- Holds a swinging guide's pivot pin up in its upper ball bearing, and covers that bearing.
- Datum: the bearing's top face, flush with the top of its fixed housing, which is 55 mm in diameter.
- Inner ring: 20 mm bore, 27 mm outside; it turns with the pin. The outer ring, 42 mm outside, stands still.
- The pin ends 0.5 mm below the datum and has an M8 thread in its end.
- The guide swings 9° and back, a few hundred times an hour. At most 200 N of its weight hangs here.
- 30 mm of free height above the datum, bolt head included.
- Spilt drink may drip from above; 10 a year.

The cap has to press on the turning inner ring and touch nothing that stands still. A 26 mm boss does that: it stays inside the ring's 27 mm. The boss is 2 mm high, which lifts the rest of the cap clear of the outer ring and the housing.

Above it a disc of 55 mm, the housing's own diameter, sheds drips past the bearing. It is 5 mm thick, so the cap stands 7 mm high and leaves 23 mm for the bolt's head.

A 9 mm hole takes the M8 bolt. Because the pin ends 0.5 mm below the bearing's face, the bolt clamps cap, ring and pin together before the cap can bottom on the pin. The 200 N are little for such a bolt. I turn the cap from a slice of 304 bar, which stands the spills bare, and chamfer the top edge by 0.5 mm.

CAD program (build123d, mm):

```python
"""Pivot cap."""

from build123d import *

CLEAR = {3: 3.4, 4: 4.5, 5: 5.5, 6: 6.6, 8: 9, 10: 11, 12: 13.5, 20: 21}  # clearance holes
HOUSING_D = 55
PIVOT_CAP, PIVOT_CAP_BOSS = (HOUSING_D, 5), (26, 2)


def outline(corners):
    with BuildSketch() as face:
        with BuildLine():
            Polyline(*corners, close=True)
        make_face()
    return face.sketch


def turned(profile):
    """A round piece about Z from its (diameter, z) corners."""
    with BuildPart() as piece:
        revolve(Plane.XZ * outline([(d / 2, z) for d, z in profile]), Axis.Z)
    return piece.part


(boss, step), (d, thick) = PIVOT_CAP_BOSS, PIVOT_CAP

result = turned([(CLEAR[8], 0), (boss, 0), (boss, step), (d, step), (d, step + thick - 0.5), (d - 1, step + thick), (CLEAR[8], step + thick)])
```
